A small pin joins the thumb lever of a nail clipper to the post that it pulls. Datum is the lever's middle plane.

The post is 6.75 mm thick there, with a 3.2 mm eye that must swing freely on the pin. The lever's two cheeks, of glass-filled nylon, begin 3.55 mm either side of the plane and have 3.1 mm seats. One seat is blind and ends at 6.5 mm. The other is open, and the pin is pushed in through it by hand press; the cheek's outside slopes across the hole, from 8.1 to 7.0 mm from the plane, and the pin must end about flush with the low side.

The pin has to stay in for good without any further piece. At worst the post pulls with 540 N, shared by both cheeks. Damp bathroom; 200,000 a year.

The pin is stainless 420 wire, cold headed to shape, knurled, hardened and passivated. At 3 mm diameter it leaves 0.2 mm of play in the eye and 0.1 mm in the seats. Each cheek takes 270 N about 3 mm from the centre of its half of the load. That bends the pin to 270 × 3 / 2.65 = 305 MPa, far below the yield of hardened 420.

It is 13.5 mm long: from 6.3 mm on the blind side, just short of the seat's end, to 7.2 mm on the open side, where its chamfered end is flush with the cheek's low side to within 0.1 mm.

A knurled band on the last 2 mm, 3.12 mm in mean diameter, bites into the open cheek and holds the pin. It starts 5.2 mm from the plane, so the cheek's inner rim, which bears most of the load, stays on plain pin. The ends are chamfered by 0.3 mm, and the band's leading edge tapers over the same length, to enter cleanly.

The part in OpenSCAD (millimetres):

```openscad
// Cross pin: origin at its tip in the blind seat, 6.3 mm from the lever's middle plane; +Z runs toward the open cheek.

$fn = 96;

pin_d = 3;
pin_l = 13.5;
pin_chamfer = 0.3;
knurl_d = 3.12;  // mean diameter of the knurl, whose crests bite into the open cheek, outside the rim that bears the load
knurl_l = 2;

module cross_pin() {
    rotate_extrude()
        polygon([
            [0, 0],
            [pin_d / 2 - pin_chamfer, 0],
            [pin_d / 2, pin_chamfer],
            [pin_d / 2, pin_l - knurl_l - pin_chamfer],
            [knurl_d / 2, pin_l - knurl_l],
            [knurl_d / 2, pin_l - pin_chamfer],
            [knurl_d / 2 - pin_chamfer, pin_l],
            [0, pin_l],
        ]);
}

cross_pin();
```
